Pitch control comes from two elevator halves that must move as one; this is the left half, 172 mm long and about 42 mm deep behind the hinge, driven directly by the servo. At its inner end a 3 mm metal shaft enters by 20 mm, with a flat 1 mm from its axis over the last 18 mm, and links it to the right half; at the outer end it turns on a 2 mm pin, of which 8 mm stand in it. The push rod's M2 stud sits 4 mm from the inner end and 15 mm above the axis, and pushes with up to 40 N. The travel is ±25°, the fixed tailplane leaves 3.2 mm ahead of the axis, and 30 are needed a year.

All of the servo's force enters this half, and the right one follows through the shaft. The shaft's bore is therefore D-shaped: its flat keys the shaft, so the joint doesn't depend on glue in shear. The bore is 3.25 mm wide and leaves a film for epoxy.

I sinter the piece in PA12 with 0.8 mm walls, as it sits at the far end of the aircraft, where every gram shifts the balance. Solid blocks surround the shaft and the outer pin. The pin's bore is drilled to 2.05 mm afterwards, for a close running fit.

The nose has a radius of 2.5 mm about the hinge and leaves a gap of 0.7 mm. Its faces slope at 27°, just 2° more than the travel. The horn stands on the upper skin, 3 mm thick, close to the shaft it has to turn. The inner end is open for the powder.

The model, in build123d:

```python
"""Left elevator."""

import math
from functools import cache
from build123d import *

SKIN = 0.8  # wall of the sintered wing and tail
EDGE = 0.5  # half the thickness of their trailing edges
CROWN = 1.5 * math.sqrt(3)  # makes an airfoil's crest its stated height
LEAN = 0.07  # draft at the leading edge
NOSE_R = 2.5
BEVEL = 27
PIN_D = 2
PIN_L = 16
PIN_BORE = 2.05
HORN_R = 15
HORN_T = 3
STAB_Z = 219.5
STAB_ROWS = [(0, 585, 722, 6.5), (60, 587, 722, 6.5), (120, 595, 722, 6.2), (185, 609, 720, 5.4), (235, 628, 714, 4.2), (262, 646, 705, 2.8), (275, 666, 693, 1.2)]
ELEVATOR_Y = 680
ELEVATOR_X = 11
ELEVATOR_SPAN = 172
ELEVATOR_HORN = 15
ELEVATOR_JOINER = (3, 62)
JOINER_FLAT = (1, 18)  # from the axis, and length; it keys each half


def block(x0, x1, y0, y1, z0, z1):
    return Solid.make_box(abs(x1 - x0), abs(y1 - y0), abs(z1 - z0), Plane((min(x0, x1), min(y0, y1), min(z0, z1))))


def rod(d, a, b):
    return Solid.make_cylinder(d / 2, (Vector(b) - Vector(a)).length, Plane(a, z_dir=Vector(b) - Vector(a)))


def steps(a, b, count):
    return [a + (b - a) * k / count for k in range(count + 1)]


def solve(f, a, b):
    """Where f, which is negative at a and positive at b, is zero."""
    for _ in range(36):
        a, b = ((a + b) / 2, b) if f((a + b) / 2) < 0 else (a, (a + b) / 2)
    return (a + b) / 2


def faired(rows, symmetric=False):
    """A cubic spline through rows, as a function of their first column."""
    rows = [(-r[0], *r[1:]) for r in rows[:0:-1]] * symmetric + list(rows)
    s, bend = [r[0] for r in rows], [[0.0] * len(r) for r in rows]
    for _ in range(40):
        for k in range(1, len(rows) - 1):
            p, q = s[k] - s[k - 1], s[k + 1] - s[k]
            bend[k] = [(6 * ((c - b) / q - (b - a) / p) - p * u - q * v) / (2 * (p + q)) for a, b, c, u, v in zip(*rows[k - 1:k + 2], bend[k - 1], bend[k + 1])]

    def row(x):
        k = min(max(sum(v <= x for v in s) - 1, 0), len(s) - 2)
        h = s[k + 1] - s[k]
        t = (x - s[k]) / h
        return [a + (b - a) * t - h * h * t * (1 - t) * ((2 - t) * u + (1 + t) * v) / 6 for a, b, u, v in zip(rows[k], rows[k + 1], bend[k], bend[k + 1])][1:]
    return row


stab_row = faired(STAB_ROWS, True)


def across(x, z=0.0, cant=0.0):
    return Plane((x, 0, z), x_dir=(0, 1, 0), z_dir=(math.cos(math.radians(cant)), 0, math.sin(math.radians(cant))))


@cache
def stabiliser(x):
    return *stab_row(x), stab_row(x)[2], EDGE, across(x, STAB_Z)


def airfoil(surface, s, side, t, inset=0.0):
    """The point t (0 at the leading edge, 1 at the trailing edge) of the upper (1) or lower (-1) skin, inset square to it: y and distance from the chord."""
    def point(s, t):
        front, rear, up, down, edge, _ = surface(s)
        high = CROWN * (up if side > 0 else down)
        return complex(front + (rear - front) * t * t + LEAN * high * t * (1 - t) ** 2, high * t * (1 - t * t) + edge * t * t)
    p = point(s, t)
    if inset:
        along, out = point(s, t + 1e-5) - p, point(s + 0.5, t) - point(s - 0.5, t)
        inward = -1j * along / abs(along)
        p += inward * inset * math.hypot(1, (out * inward.conjugate()).real)
    return p.real, p.imag


def half_section(surface, s, side, inset=0.0, least=0.0):
    """One skin of a section, from front to rear, as far as it stays the least distance from the chord."""
    high = lambda t: airfoil(surface, s, side, t, inset)[1] - least
    a, b = (solve(high, 0, 0.57), solve(high, 1.02, 0.57)) if inset > 0 else (0, 1)
    points = [airfoil(surface, s, side, t, inset) for t in steps(a, b, 12)]
    if inset > 0:
        points[0], points[-1] = (points[0][0], least), (points[-1][0], least)
    elif inset < 0:
        points[0] = (points[0][0], 0)
    return Edge.make_spline([Vector(y, side * z) for y, z in points], parameters=list(range(13)))


def closed(*edges):
    """A wire along the edges, each a curve or a point, with straight lines where they don't meet."""
    ends = [(e @ 0, e @ 1) if isinstance(e, Edge) else (Vector(e), Vector(e)) for e in edges]
    out = []
    for e, (_, b), (c, _) in zip(edges, ends, ends[1:] + ends[:1]):
        out += [e] * isinstance(e, Edge) + ([Edge.make_line(b, c)] if (b - c).length > 1e-5 else [])
    return Wire(out)


def profile(surface, s, inset):
    least = 0.3 * (inset > 0)
    return surface(s)[5] * closed(half_section(surface, s, 1, inset, least), half_section(surface, s, -1, inset, least).reversed())


@cache
def lofted(surface, a, b, count, inset=0.0):
    """A lifting surface between two stations; with an inset, the room inside it."""
    return Solid.make_loft([profile(surface, s, inset) for s in steps(a, b, count)])


ELEVATOR = Pos(ELEVATOR_X, ELEVATOR_Y, STAB_Z)


def bevelled(length, inset=0.0):
    """All that lies behind a control surface's bevelled nose, from its hinge."""
    apex, slope = -(NOSE_R - inset) / math.cos(math.radians(BEVEL)), math.tan(math.radians(BEVEL))
    with BuildSketch(Plane.YZ, mode=Mode.PRIVATE) as sketch:
        Polygon((apex, 0), (apex + 20 * slope, -20), (90, -20), (90, 20), (apex + 20 * slope, 20), align=None)
        fillet(sketch.vertices().sort_by(Axis.X)[0], NOSE_R - inset)
    return Solid.extrude(sketch.sketch.faces()[0], (length, 0, 0))


def control_surface(skin, room, hinge, length, horn=None, side=1, joiner=False, through=False):
    """Cut from the wing or tail, round its hinge. The end at X = 0 stays open for the powder."""
    first = (ELEVATOR_JOINER[0], ELEVATOR_JOINER[1] / 2 - ELEVATOR_X) if joiner else (PIN_D, PIN_L / 2)
    knuckles = [block(a, b, -9, NOSE_R + 0.3, -20, 20) for a, b in ((-2, first[1] + 2), (length - PIN_L / 2 - 2, length))]
    if horn is not None:
        knuckles.append(block(horn - HORN_T + 0.5, horn + HORN_T - 0.5, -5, 16, 0, side * 20))
    with BuildPart() as part:
        add(hinge.inverse() * skin)
        add(bevelled(length), mode=Mode.INTERSECT)
        add(((hinge.inverse() * room) & (Pos(-1, 0, 0) * bevelled(length + 1 - SKIN, SKIN))).cut(*knuckles), mode=Mode.SUBTRACT)
        if horn is not None:
            with BuildSketch(Plane.YZ.offset(horn)):
                Polygon(*[(y, side * z) for y, z in ((2, 2.5), (15, 2.5), (2.6, HORN_R + 2.3), (-2, HORN_R - 2.6), (2, 8))][::side], align=None)
                with Locations((0, side * HORN_R)):
                    Circle(3.6)
                    Circle(1.1, mode=Mode.SUBTRACT)
            extrude(amount=HORN_T / 2, both=True)
        bore = rod(first[0] + 0.25 if joiner else PIN_BORE, (-1, 0, 0), (length if through else first[1] + 0.3, 0, 0))
        add(bore.cut(block(first[1] - JOINER_FLAT[1] + 0.5, length, JOINER_FLAT[0] + 0.1, 9, -9, 9)) if joiner else bore, mode=Mode.SUBTRACT)
        add(rod(PIN_BORE, (length - PIN_L / 2 - 0.3, 0, 0), (length + 1, 0, 0)), mode=Mode.SUBTRACT)
    return part.part


def stab_skin(inset=0.0):
    return lofted(stabiliser, 5, 258 if inset else STAB_ROWS[-1][0], 18, inset)


shape = control_surface(stab_skin(), stab_skin(SKIN), ELEVATOR, ELEVATOR_SPAN, ELEVATOR_HORN - ELEVATOR_X, joiner=True)

with BuildPart() as part:
    add(shape)
    mirror(about=Plane.YZ, mode=Mode.REPLACE)

result = part.part
```
